- Holds a ring-shaped choke upright on a circuit board or plate, centred and clear of it.
- Datum: top of the board z = 0, the choke's axis. An M5 screw comes up that axis through a hole of 5.3 to 5.5 mm.
- Choke: 64 mm across, 49 mm high, with a 20 mm hole. Its edges are rounded, so its lower face is flat only out to 55 mm across.
- On top lie a sponge ring (20 mm bore, 42 mm across, 3 mm thick when free) and a stiff 42 mm cap with a 5.5 mm hole, under the screw's nut. The sponge should be squeezed by about a third, however hard the nut is tightened.
- Load: the choke weighs up to 0.9 kg. Three times its weight, 26 N, acts at its mid-height from any side.
- The winding runs hot and is live. The material next to it must not feed a fire.
- 6,000 a year, two in each unit.

One moulding does three jobs: it lifts the winding off the board, centres it, and sets how far the nut can squeeze the sponge. At 6,000 a year a simple mould without slides is reasonable. PBT with 30 % glass, grade V0, insulates, resists flame and stays stiff when warm.

- **Flange.** It is 56 mm across and 2 mm thick, and so covers the choke's flat face of 55 mm.
- **Post.** It is 19.6 mm across at the foot, in a 20 mm hole, so the choke can hardly shift.
- **Height.** The choke's top lies at 2 + 49 = 51 mm and the post ends at 53 mm. The cap lands on the post and leaves the sponge 2 mm of its 3. The nut's force then goes down the post, not through the winding.
- **Hollow.** A solid post would sink and hold voids. A tapered bore leaves a wall of 1.5 mm at the top and 2.9 mm at the foot, above a 2 mm floor with a 5.3 mm screw hole.
- **Strength.** Sideways, 26 N × 24.5 mm / 550 mm³ = 1.2 MPa at the foot.

The part in CadQuery (millimetres):

```python
"""Choke seat."""

from math import radians, tan

import cadquery as cq

BOARD_HOLE = {3: 3.2, 4: 4.3, 5: 5.3}
DRAFT, INSIDE_R = 0.5, 0.5  # of the mouldings
SEAT_D, SEAT_T, SEAT_H, PILOT_D, PILOT_BORE = 56, 2, 53, 19.6, 15.6  # the seat lifts the winding off its board, and its pilot fills the bore

draft = tan(radians(DRAFT))
bore_draft = tan(radians(2 * DRAFT))

seat = (
    cq.Workplane("XZ")
    .polyline([
        (0, 0),
        (SEAT_D / 2, 0),
        (SEAT_D / 2 - SEAT_T * draft, SEAT_T),
        (PILOT_D / 2 - SEAT_T * draft, SEAT_T),
        (PILOT_D / 2 - SEAT_H * draft, SEAT_H),
        (PILOT_BORE / 2, SEAT_H),
        (PILOT_BORE / 2 - (SEAT_H - SEAT_T) * bore_draft, SEAT_T),
        (0, SEAT_T),
    ])
    .close()
    .revolve(360, (0, 0, 0), (0, 1, 0))
)

# the foot of the pilot, inside and out
seat = (
    seat.edges("%CIRCLE")
    .filter(lambda e: abs(e.Center().z - SEAT_T) < 0.01 and e.radius() < PILOT_D / 2)
    .fillet(INSIDE_R)
)

result = seat.faces("<Z").workplane(origin=(0, 0, 0)).hole(BOARD_HOLE[5])
```
